The cover over a rover's rear drive bay. Sizes count rearward from the rover's middle, and sideways from its centreline.

- It lies on 40 mm slotted rails: cross rails with slots at 315 and 605 mm, side rails with slots 350 mm to each side. The rails' outer edges are at 625 and 370 mm.
- The next deck plate, 3 mm thick, ends at 325 mm on the first cross rail. A soft strip seals the joint and needs a 3 mm gap.
- A computer, 1.5 kg, stands on both plates. Its four M4 screws are at 345 and 445 mm, 114 mm to the right and 130 mm to the left. A 1.8 kg laptop lies on it. Bumps triple these weights.
- The drive motor is lifted out through this bay, so the cover must come off from above.
- Rain, mud and bare hands; 20 a year.

A flat laser-cut sheet is enough, since rails support all four edges. I use 5052-H32, which stands up to weather. Both rims are chamfered 0.3 mm for bare hands before powder coating.

The thickness is 3 mm, level with the next plate, because the computer stands across the joint. Between the cross rails 250 mm are free. Computer and laptop in a bump weigh 97 N, and the sheet sags 0.185 x 97 x 250² / (70,000 x 27) = 0.6 mm.

The plate runs from 328 to 619 mm and 364 mm to each side. The front edge leaves the seal's 3 mm and still rests on 7 mm of rail.

Seven M6 holes hold it: two over each side rail and three over the end rail. The front edge has none, so the plate slides back from the seal and lifts off.

The computer's four holes are 5.4 mm, for M4 clinch nuts pressed in from below. Its screws can then be turned from above with the bay closed.

CAD program (CadQuery, mm):

```python
"""Rear deck. From the rover's middle, x points forward, so that the plate lies at negative x, and y to the left; z = 0 is halfway through the sheet."""

import cadquery as cq

DECK_L = 1250
DECK_W = 740
RAIL = 40  # 40 series profile, slot 8
END_X, SIDE_Y = (DECK_L - RAIL) / 2, (DECK_W - RAIL) / 2
CROSS_X = (100, 315, END_X)
CLEAR = {3: 3.4, 4: 4.5, 5: 5.5, 6: 6.6, 8: 9, 10: 11}  # clearance holes, ISO 273
CLINCH_HOLE = {4: 5.4, 6: 8.7}
DECK_T = 3
PANEL_R = 3
DECK_EDGE = 6  # the rails show this much beside the plates
DECK_SEAM, SEAM_X = 3, CROSS_X[1] + 10  # the joint's gap, and where the next plate ends on the cross rail at 315
DECK_SCREWS = [*((x, s * SIDE_Y) for x in (357, 523) for s in (1, -1)), *((END_X, y) for y in (-270, 0, 270))]
COMPUTER_AT = (-395, 8)
COMPUTER_SCREW = (50, 122)


def both(*values):
    return [s * v for v in values for s in (1, -1)]


DECK_X, DECK_Y = DECK_L / 2 - DECK_EDGE, DECK_W / 2 - DECK_EDGE
COMPUTER_SCREWS = [(COMPUTER_AT[0] + a, COMPUTER_AT[1] + b) for a in both(COMPUTER_SCREW[0]) for b in both(COMPUTER_SCREW[1])]
x0, x1 = -DECK_X, -SEAM_X - DECK_SEAM

result = (
    cq.Workplane("XY")
    .box(x1 - x0, 2 * DECK_Y, DECK_T)
    .translate(((x0 + x1) / 2, 0, 0))
    .edges("|Z")
    .fillet(PANEL_R)
    .faces(">Z")
    .workplane(origin=(0, 0, 0))
    .pushPoints([(-x, y) for x, y in DECK_SCREWS])
    .hole(CLEAR[6])
    .faces(">Z")
    .workplane(origin=(0, 0, 0))
    .pushPoints(COMPUTER_SCREWS)
    .hole(CLINCH_HOLE[4])
)
```
